Design the removable upper half of a clamp that grips a blast nozzle on a robot's head.

Datum: the nozzle's axis.
- Barrel: 40 mm diameter.
- The fixed lower half is a 40 mm saddle, 45 mm long. Its flat top lies 1 mm below the axis, with M6 threads 29 mm either side, midway along.
- A second, equal clamp stands 124 mm to one side.
- Recoil pushes the nozzle along its axis with 450 N; nozzle and hose weigh 15 kg.
- It must grip firmly and come off with one hand tool, in air full of rebounding grit.
- Yearly need: 24.

Grip comes from squeezing the barrel, so the two halves must not meet while they hold it. The clamp's flats stop 1 mm above the axis, which leaves a 2 mm gap to the saddle.

It is milled from C45 and blackened: a 40 mm half bore, 45 mm long like the saddle, with 7 mm of steel over the crown and an ear 15 mm thick on each side. It is 72 mm wide, well clear of its neighbour. Each ear has a 6.6 mm hole at 29 mm. The ear's flat begins about 24 mm from the axis, which just seats the 10 mm head of an M6 cap screw.

With 5 kN in each screw and a friction of 0.15, barrel and clamp hold 2 × 10 × 0.15 = 3 kN, against 450 N of recoil.

The model, in OpenSCAD:

```openscad
// Nozzle clamp.

$fn = 96;
eps = 0.01;

CLEAR = 6.6;  // M6, ISO 273 medium
NOZZLE_D = 40;
BRACKET_T = 45;
CLAMP_BOLT = 29;
CLAMP_GAP = 2;
SIDES = [-1, 1];

CLAMP_EAR = 16;

// Points of the arc of radius r that rounds corner p between a and b.
function arc(a, p, b, r) =
    let (
        u = (a - p) / norm(a - p),
        v = (b - p) / norm(b - p),
        half_angle = acos(u * v) / 2,
        centre = p + (u + v) / norm(u + v) * r / sin(half_angle),
        first = p + u * r / tan(half_angle) - centre,
        start = atan2(first[1], first[0]),
        sweep = (cross(u, v) < 0 ? 1 : -1) * (180 - 2 * half_angle),
        steps = ceil($fn * abs(sweep) / 360)
    )
    [for (i = [0:steps])
        centre + r * [cos(start + sweep * i / steps), sin(start + sweep * i / steps)]];

foot = [36, CLAMP_GAP / 2];
ear = [36, CLAMP_EAR];
root = [20, CLAMP_EAR];
crown = [12, 27];

half = concat(
    [foot],
    arc(foot, ear, root, 1.5),
    arc(ear, root, crown, 7),
    arc(root, crown, [-crown[0], crown[1]], 14)
);

module outline() {
    polygon(concat(half, [for (i = [len(half) - 1:-1:0]) [-half[i][0], half[i][1]]]));
}

module clamp() {
    difference() {
        linear_extrude(BRACKET_T) outline();

        translate([0, 0, -eps])
            cylinder(d = NOZZLE_D, h = BRACKET_T + 2 * eps);

        for (s = SIDES)
            translate([s * CLAMP_BOLT, 0, BRACKET_T / 2])
                rotate([-90, 0, 0])
                    cylinder(d = CLEAR, h = CLAMP_EAR + eps);
    }
}

clamp();
```
